This pin carries the levelling link of a palletizing wrist and stands out from one ear of the casting. Counted from the bearing's free side, it passes through a 14 mm wide inner ring of 17 mm bore and 22.8 mm shoulder, a 12 mm spacer, and a 14 mm thick ear with a 17 mm bore. An M8 screw with a thick washer on the ear's far face clamps the stack with 16 kN. The link pulls 1,700 N in the middle of the ring, 19 mm from the ear. A cable clip sits on the pin's free end, 10 mm beyond the ring, and needs an M5 thread. 60 pins are made each year.

Clamping from one side needs a head, so the pin is turned with a 22 mm head that bears on the inner ring only. The head is 10 mm long, which puts the cable clip where it belongs and holds most of its M5 thread, 12 mm deep.

The stack is 40 mm and the shank 39.5 mm, so the washer meets the ear before it meets the pin.

At the ear's face the pin alone would see 1,700 N × 19 mm = 32 N m. With the M8 hole taken off the 16.98 mm section, that is about 71 MPa, and the clamp's pull adds 91 MPa. C45 carries this with about half its yield strength in hand. The M8 thread is 18 mm deep, and some 13 mm of solid metal remains between the two holes.

The model, in OpenSCAD:

```openscad
// Link pin.

$fn = 96;

PITCH = [[3, 0.5], [4, 0.7], [5, 0.8], [6, 1], [8, 1.25], [10, 1.5], [12, 1.75]];  // ISO 261 coarse
LEAD = 0.5;  // lead-in chamfer
EAR_SEAT_Y = 57;
EAR_RECESS_Y = 71;
CLIP_TAP = 12;
END_TAP = 18;
PIN_D = 17;
PIN_HEAD = 22;
PIN_HEAD_T = 10;
SPACER_L = 12;
SMALL_BEARING = [PIN_D, 35, 14];  // 3003, double row
PIN_STACK = SPACER_L + SMALL_BEARING[2];
PIN_L = PIN_STACK + EAR_RECESS_Y - EAR_SEAT_Y - 0.5;
PIN_R = (PIN_D - 0.02) / 2;
PIN_CHAMFER = 0.8;
HEAD_CHAMFER = 0.3;
eps = 0.01;

function core_depth(d, depth) = depth + 3 * lookup(d, PITCH);

// A hole down from z = 0.
module drill(d, depth) {
    translate([0, 0, -depth])
        cylinder(d = d, h = depth + eps);
}

// Blind tapped hole.
module tap(d, depth) {
    drill(d, depth);
    drill(d - lookup(d, PITCH), core_depth(d, depth));
}

// The turned outside, as a profile (r, z).
module pin_outside() {
    rotate_extrude()
        polygon([
            [0, PIN_L],
            [PIN_R - PIN_CHAMFER, PIN_L],
            [PIN_R, PIN_L - PIN_CHAMFER],
            [PIN_R, 0],
            [PIN_HEAD / 2 - HEAD_CHAMFER, 0],
            [PIN_HEAD / 2, -HEAD_CHAMFER],
            [PIN_HEAD / 2, -PIN_HEAD_T + LEAD],
            [PIN_HEAD / 2 - LEAD, -PIN_HEAD_T],
            [0, -PIN_HEAD_T]
        ]);
}

module pin() {
    difference() {
        pin_outside();
        translate([0, 0, PIN_L])
            tap(8, END_TAP);
        translate([0, 0, -PIN_HEAD_T])
            rotate([180, 0, 0])
                tap(5, CLIP_TAP);
    }
}

pin();
```
